Outer right wall of a small robot's twin-motor gearbox. Datum: output shaft axis; x forward, y up, z outward from the robot's middle; mm.

- Flanged bushes, 4 × 4, flanges inboard: (0, 0) at z 20; spare seats (−12.4, 7.15) and (−14.3, 0) at z 17. The output bush carries about 60 N in a jam.
- Layshaft: 3.5, at (13.5, 0), ending at z 21.5; its last gear ends at z 18.7.
- Gears: 10.85 radius on both shafts, ending at z 18.6 on the output shaft and z 13.8 on the layshaft, where only a pinion of 3.7 radius runs on.
- Motor: 20 round, flats 15 apart, 25 long; axis y 0, z 8.1; front face x 29, with a bearing boss 6 round; solder tags at x 51.5, y ±5.3, reaching out to z 19.1; pushed in from the front, held without tools.
- Centre housing: meets at z 8.1 in front, z 11 at the tail. Screws of 2.2 at (26.7, ±9.2) and (−13, −8.6); 1.7 locating hole at (26.9, 5.5).
- Deck bracket: underside y 12.5; M3 screw at x 7.5, z 24.5.
- Grip two 1.4 leads at y 6.1, outside the wall.
- Frame: z 29.8.
- 3,000 yearly.

So many seats in fixed relation call for one moulding. ABS is stiff enough, and tough enough for a snap hook.

A 1.5 mm cheek at z = 20 carries the bosses. The output bush presses its seat with 60 / (4 × 4) = 3.8 MPa. The layshaft ends in a hole whose boss stops 0.2 mm short of the last gear. The floor's inner face is only 10.1 mm below the axis, so it is cut away where the 10.85 mm gears dip into it.

Toward the motor the wall steps in and becomes a shell, 1.25 mm thick round the motor's curved sides, with 0.1 mm of play. A spring arm runs on to a hook 0.3 mm behind the motor: 1.6 mm thick and 13 mm wide for its first 6.5 mm, then 2.8 mm thick and 6.6 mm wide, to pass between the motor's tags. The motor lifts the hook 0.7 mm over 13.3 mm of arm: 1.5 × 1.6 × 0.7 / 13.3² is 0.95 % strain in an even arm, and the stiffer end raises it to 1.04 % at the root, which ABS takes.

A 2 mm ear reaches out under the deck bracket. Its screw slot opens toward the gears, so the mould needs no slide there. Two ribs, 1.15 mm apart at their root, pinch the leads. A 1.6 mm peg locates the joint.

CAD program (FreeCAD, mm):

```python
"""Gearbox side right."""

import math
import FreeCAD as App
import Part
from FreeCAD import Vector

SPROCKET_X, SPROCKET_Z = -83, 30.2
DECK_Z = 45.5
DRAFT, PIN_DRAFT = 0.7, 0.6
SLOPE, PIN_SLOPE = math.tan(math.radians(DRAFT)), math.tan(math.radians(PIN_DRAFT))
BOARD_T = 1.6
UNDER_Z = DECK_Z - BOARD_T
REAR_SCREW = (-75.5, 24.5)
FRAME_Y = 31
FRAME_T = 1.2
LEAD_IN = 0.3
MODULE = 0.5
PINION_TEETH = 12
WHEEL_TEETH = 42
CENTRES = MODULE * (PINION_TEETH + WHEEL_TEETH) / 2
GEAR_L = 6.9
THIRD_Z = 11.8
GEAR_SHAFT_L = 43
GEAR_SHAFT_SEAT = 3.55
BOX_HALF = 11.5
BOX_WALL = 1.4
SIDE_IN = 20
SIDE_OUT = 21.5
MOTOR_Y = 8.1
MOTOR_X = 29
MOTOR_D = 20
MOTOR_FLAT = 7.5
MOTOR_L = 25
MOTOR_BOSS_D = 6
NOSE_PLAY = 0.03  # round the motor's bearing boss, which keeps the pinion in mesh
POCKET_PLAY, POCKET_WALL, POCKET_END, BAY_END, BULKHEAD_X = 0.1, 1.35, 41, 24.8, 27.5
SHOULDER_X, NECK_IN, NECK_OUT = 20, MOTOR_Y + MOTOR_FLAT + POCKET_PLAY, 17.3
ARM_HALF, ARM_STEP, HOOK_HALF, HOOK_END, HOOK_DEPTH, HOOK_PAD, HOOK_PLAY = 6.5, 47.5, 3.3, 56.5, 0.8, 1.2, 0.3
SPARE_ANGLES, SPARE_REACH = (150, 180), 14.3  # two unused shaft lines, whose bosses clear the final gear
SPARES = [(SPARE_REACH * math.cos(math.radians(a)), SPARE_REACH * math.sin(math.radians(a))) for a in SPARE_ANGLES]
TAIL_SCREW, NECK_SCREWS, DOWEL = (-13, -8.6), [(26.7, 9.2), (26.7, -9.2)], (26.9, 5.5)
BOSS_D = 6.2
OUTER_BOSS_D = 7
BOSS_END = 24.5
SCREW_BOSS_D = 4.6
SCREW_HOLE = 2.3
DOWEL_D, DOWEL_L, DOWEL_BOSS_D = 1.6, 1.5, 4
SPARE_OUT = 17
TAIL_SEAM = 11
THRUST_Z = THIRD_Z + GEAR_L + 0.2
WINDOW_X, REAR_WINDOW, FRONT_WINDOW = (-10.4, 7), (6, 19), (3.2, 14.4)
CLIP_X, CLIP_Y, CLIP_GAP, CLIP_RIB, CLIP_END = (-7, 2), 6.1, 1.15, 1.2, 28.5  # two ribs pinch the battery leads above the right shaft
EAR_X, EAR_TOP = REAR_SCREW[0] - SPROCKET_X, UNDER_Z - FRAME_T - SPROCKET_Z
EAR_T, EAR_R, EAR_BASE, EAR_SLOT = 2, 3.9, 15, 3.3
SHUT_SLOPE = math.tan(math.radians(3.5))
EYELET_D = 4
EYELET_SEAT = EYELET_D - 0.02


def block(x, y, z):
    """A box between limits."""
    return Part.makeBox(x[1] - x[0], y[1] - y[0], z[1] - z[0], Vector(x[0], y[0], z[0]))


def rod(place, d, z0, z1):
    """A plain pin or hole along z."""
    return Part.makeCylinder(d / 2, z1 - z0, Vector(*place, z0))


def bosses(places, d, root, tip, seam=0):
    """Round bosses that taper from their root; seam is the angle of the cone's seam, which is best buried in a wall."""
    height = abs(tip - root)
    radii = (d / 2, d / 2 - SLOPE * height)
    if tip < root:
        radii = radii[::-1]
    return [Part.makeCone(*radii, height, Vector(x, y, min(root, tip))).rotated(Vector(x, y, 0), Vector(0, 0, 1), seam)
            for x, y in places]


def cored(places, d, z0, z1, opens=1):
    """Moulded holes, d across at z0, that open (1) or close (-1) toward z1."""
    return [Part.makeCone(d / 2, d / 2 + opens * PIN_SLOPE * (z1 - z0), z1 - z0, Vector(x, y, z0)) for x, y in places]


def lead_ins(places, d, z):
    """Chamfers at the mouths of holes that open toward the gears."""
    return [Part.makeCone(d / 2 + LEAD_IN, d / 2, LEAD_IN, Vector(x, y, z)) for x, y in places]


def outline(points):
    """A closed wire through corners."""
    corners = [Vector(*p) for p in points]
    return Part.makePolygon(corners + corners[:1])


def across(points, y0, y1):
    """A profile of (x, z) extruded from y0 to y1."""
    return Part.Face(outline([(x, y0, z) for x, z in points])).extrude(Vector(0, y1 - y0, 0))


def wall(x, y, root, tip):
    """A rectangular wall that tapers from its root."""
    lean = SLOPE * abs(tip - root)
    return Part.makeLoft([outline([(x[0] + e, y[0] + e, z), (x[1] - e, y[0] + e, z), (x[1] - e, y[1] - e, z), (x[0] + e, y[1] - e, z)])
                          for z, e in ((root, 0), (tip, lean))], True, True)


def polar(r, angle, centre=(0, 0)):
    return centre[0] + r * math.cos(angle), centre[1] + r * math.sin(angle)


def wraps(circles):
    """For a band laid anticlockwise round circles (centre, radius): the angles at which it meets and leaves each."""
    leave = [math.atan2(b[1] - a[1], b[0] - a[0]) - math.acos((r - q) / math.dist(a, b))
             for (a, r), (b, q) in zip(circles, circles[1:] + circles[:1])]
    return [(leave[k - 1], leave[k - 1] + (leave[k] - leave[k - 1]) % (2 * math.pi)) for k in range(len(circles))]


def hull(circles, z=0):
    """The face inside that band."""
    arcs = [[Vector(*polar(r, a, c), z) for a in (on, (on + off) / 2, off)] for (c, r), (on, off) in zip(circles, wraps(circles))]
    edges = []
    for a, b in zip(arcs, arcs[1:] + arcs[:1]):
        edges += [Part.Arc(*a).toShape(), Part.LineSegment(a[2], b[0]).toShape()]
    return Part.Face(Part.Wire(edges))


def hull_across(circles, y0, y1):
    """A hull of circles in (x, z), from y0 to y1."""
    solid = hull(circles).extrude(Vector(0, 0, y1 - y0))
    return solid.rotated(Vector(0, 0, 0), Vector(1, 0, 0), 90).translated(Vector(0, y1, 0))


FLOOR = (-BOX_HALF, BOX_WALL - BOX_HALF)
ROOF = (BOX_HALF - BOX_WALL, BOX_HALF)
SHOULDER_RUN = SIDE_OUT - NECK_OUT
SHOULDER_IN = [(SHOULDER_X - 0.6, SIDE_IN), (SHOULDER_X - 0.6 + SIDE_IN - NECK_IN, NECK_IN)]


def cheek(front, z):
    """The outline that the three housing parts share, back from x = front."""
    corner = 0.2
    return hull([(SPARES[0], BOX_HALF - SPARES[0][1]), (SPARES[1], OUTER_BOSS_D / 2 + 0.1), (TAIL_SCREW, BOX_HALF + TAIL_SCREW[1]),
                 ((front - corner, corner - BOX_HALF), corner), ((front - corner, BOX_HALF - corner), corner)], z)


def window_cut(rear, front):
    """What cuts the floor back to the two stepped gear windows."""
    far = MOTOR_Y - SIDE_OUT
    return across([(WINDOW_X[0], rear), (WINDOW_X[1], rear), (WINDOW_X[1], front), (BAY_END, front),
                   (BAY_END + SLOPE * (front - far), far), (WINDOW_X[0] - SLOPE * (rear - far), far)],
                  FLOOR[0] - 1, FLOOR[1] + 0.01)


def motor_half(grow, flat, x, length):
    """The outer half of a motor, grown, from x."""
    barrel = Part.makeCylinder(MOTOR_D / 2 + grow, length, Vector(x, 0, MOTOR_Y), Vector(1, 0, 0))
    return barrel.common(block((x, x + length), (-MOTOR_D, MOTOR_D), (MOTOR_Y, flat)))


def ear_slot():
    """The slot for the deck screw, open toward the gears: a wedge that leans on all four sides."""
    root, centre = SIDE_IN - 1, REAR_SCREW[1] + 0.3
    tip = centre + EAR_SLOT / 2
    flare = SHUT_SLOPE * (tip - root)
    slot = hull_across([((EAR_X, root), EAR_SLOT / 2 + SHUT_SLOPE * (centre - root)), ((EAR_X, centre), EAR_SLOT / 2)],
                       EAR_TOP - 2 * EAR_T, EAR_TOP + EAR_T)
    wedge = [(EAR_TOP - EAR_T - flare, root), (EAR_TOP + flare, root), (EAR_TOP, tip), (EAR_TOP - EAR_T, tip)]
    return slot.common(Part.Face(outline([(EAR_X - EAR_SLOT, y, z) for y, z in wedge])).extrude(Vector(2 * EAR_SLOT, 0, 0)))


def gearbox_side():
    """What the two sides share, drawn as the right one."""
    hook_x = MOTOR_X + MOTOR_L + HOOK_PLAY
    ear = hull_across([((EAR_X - EAR_BASE / 2, SIDE_IN + 0.8), 0.8), ((EAR_X + EAR_BASE / 2, SIDE_IN + 0.8), 0.8), ((EAR_X, REAR_SCREW[1]), EAR_R)],
                      EAR_TOP - EAR_T, EAR_TOP)
    ear = ear.common(wall((EAR_X - EAR_BASE, EAR_X + EAR_BASE), (EAR_TOP - EAR_T, EAR_TOP), SIDE_IN, FRAME_Y))

    # floor and roof, trimmed to the shoulder
    side = wall((TAIL_SCREW[0], MOTOR_X - 0.3), FLOOR, SIDE_IN, MOTOR_Y)
    side = side.cut(window_cut(REAR_WINDOW[1], FRONT_WINDOW[1]))
    side = side.cut(block((TAIL_SCREW[0] - 1, WINDOW_X[0] + 1), (FLOOR[0], FLOOR[1] + 1), (0, TAIL_SEAM)))
    side = side.cut(across([(SHOULDER_IN[0][0] + 1, SIDE_IN), (SHOULDER_IN[1][0] + 1, NECK_IN + 0.5), (POCKET_END, NECK_IN + 0.5), (POCKET_END, SIDE_IN)],
                           -2 * BOX_HALF, 0))
    side = side.fuse(wall((BAY_END, MOTOR_X - 0.3), ROOF, NECK_IN, MOTOR_Y))

    # cheek and shoulder
    side = side.fuse(cheek(SHOULDER_X, SIDE_IN).extrude(Vector(0, 0, SIDE_OUT - SIDE_IN)))
    side = side.fuse(across([*SHOULDER_IN, (MOTOR_X, NECK_IN), (MOTOR_X, NECK_OUT), (SHOULDER_X + SHOULDER_RUN, NECK_OUT),
                             (SHOULDER_X, SIDE_OUT), (SHOULDER_IN[0][0], SIDE_OUT)], -BOX_HALF, BOX_HALF)).removeSplitter()

    # motor pocket
    side = side.fuse(motor_half(POCKET_WALL, NECK_OUT, MOTOR_X - 0.5, POCKET_END - MOTOR_X + 0.5))
    side = side.fuse(across([(MOTOR_X - 0.5, MOTOR_Y), (MOTOR_X + 0.15, MOTOR_Y), (MOTOR_X, NECK_OUT), (MOTOR_X - 0.5, NECK_OUT)],
                            0.15 - BOX_HALF, BOX_HALF - 0.15)).removeSplitter()
    side = side.cut(motor_half(POCKET_PLAY, NECK_IN, MOTOR_X - 0.5, MOTOR_L))
    side = side.cut(across([(POCKET_END, NECK_IN), (POCKET_END - 0.2, MOTOR_Y), (POCKET_END, MOTOR_Y)], -BOX_HALF, BOX_HALF))

    # bulkhead and screw bosses, to the seam on the motor's axis
    side = side.fuse(wall((BULKHEAD_X, MOTOR_X), (-BOX_HALF + 0.5, BOX_HALF - 0.5), NECK_IN, MOTOR_Y))
    side = side.fuse(bosses(NECK_SCREWS, SCREW_BOSS_D - 0.1, NECK_IN, MOTOR_Y))
    side = side.fuse(bosses([DOWEL], DOWEL_BOSS_D, NECK_IN, MOTOR_Y)).removeSplitter()
    seat = MOTOR_BOSS_D / 2 + NOSE_PLAY
    side = side.cut(Part.makeCylinder(seat, 2 * (MOTOR_X - BAY_END), Vector(2 * MOTOR_X - BAY_END, 0, MOTOR_Y), Vector(-1, 0, 0)))
    side = side.cut(Part.makeCone(seat + 2 * LEAD_IN, seat, 2 * LEAD_IN, Vector(MOTOR_X + LEAD_IN, 0, MOTOR_Y), Vector(-1, 0, 0)))

    # spring arm with its hook
    side = side.fuse(block((POCKET_END, ARM_STEP), (-ARM_HALF, ARM_HALF), (NECK_IN, NECK_OUT)))
    side = side.fuse(across([(ARM_STEP, NECK_IN), (hook_x, NECK_IN), (hook_x, NECK_IN - HOOK_DEPTH), (hook_x + 0.5, NECK_IN - HOOK_DEPTH), (HOOK_END, NECK_IN),
                             (HOOK_END, NECK_OUT + HOOK_PAD / 2), (HOOK_END - HOOK_PAD, NECK_OUT + HOOK_PAD), (ARM_STEP, NECK_OUT + HOOK_PAD)],
                            -HOOK_HALF, HOOK_HALF)).removeSplitter()

    # bosses
    side = side.fuse(bosses(SPARES, BOSS_D, SIDE_IN, SPARE_OUT))
    side = side.fuse(bosses([(CENTRES, 0)], BOSS_D, SIDE_IN, THRUST_Z))
    side = side.fuse(bosses([TAIL_SCREW], SCREW_BOSS_D + 0.4, SIDE_IN, TAIL_SEAM, seam=-60))
    side = side.fuse(bosses([*SPARES, (0, 0)], OUTER_BOSS_D - 0.2, SIDE_OUT, BOSS_END))
    side = side.fuse(bosses([(0, 0)], OUTER_BOSS_D + 2, SIDE_OUT, SIDE_OUT + 1, seam=90))
    side = side.fuse(bosses([(CENTRES, 0)], BOSS_D - 0.8, SIDE_OUT, SIDE_OUT + 1))
    side = side.fuse(rod(DOWEL, DOWEL_D, MOTOR_Y - DOWEL_L, MOTOR_Y)).removeSplitter()

    # mounting ear, slotted from the inside
    side = side.fuse(ear).removeSplitter()
    side = side.cut(ear_slot())

    # holes
    side = side.cut(cored(SPARES, EYELET_SEAT, SPARE_OUT, BOSS_END, -1))
    side = side.cut(cored([(0, 0)], EYELET_SEAT, SIDE_IN, BOSS_END, -1))
    side = side.cut(lead_ins(SPARES, EYELET_SEAT - 0.01, SPARE_OUT))
    side = side.cut(lead_ins([(0, 0)], EYELET_SEAT - 0.01, SIDE_IN))
    side = side.cut(rod((CENTRES, 0), GEAR_SHAFT_SEAT, THIRD_Z, GEAR_SHAFT_L / 2 + 0.1))
    side = side.cut(lead_ins([(CENTRES, 0)], GEAR_SHAFT_SEAT, THRUST_Z))
    side = side.cut(cored([TAIL_SCREW], SCREW_HOLE, TAIL_SEAM, SIDE_OUT))
    side = side.cut(cored(NECK_SCREWS, SCREW_HOLE, MOTOR_Y, NECK_OUT))
    return side


side = gearbox_side()
for y in (CLIP_Y - CLIP_GAP / 2 - CLIP_RIB, CLIP_Y + CLIP_GAP / 2):
    side = side.fuse(wall(CLIP_X, (y, y + CLIP_RIB), SIDE_OUT, CLIP_END))
side = side.removeSplitter()

# lead-in between the ribs
rib_edges = [e for e in side.Edges if e.CenterOfMass.z > CLIP_END - 0.01 and e.Length > CLIP_RIB]
rib_edges.sort(key=lambda e: e.CenterOfMass.y)
result = side.makeChamfer(LEAD_IN, rib_edges[1:3])
Part.show(result)
```
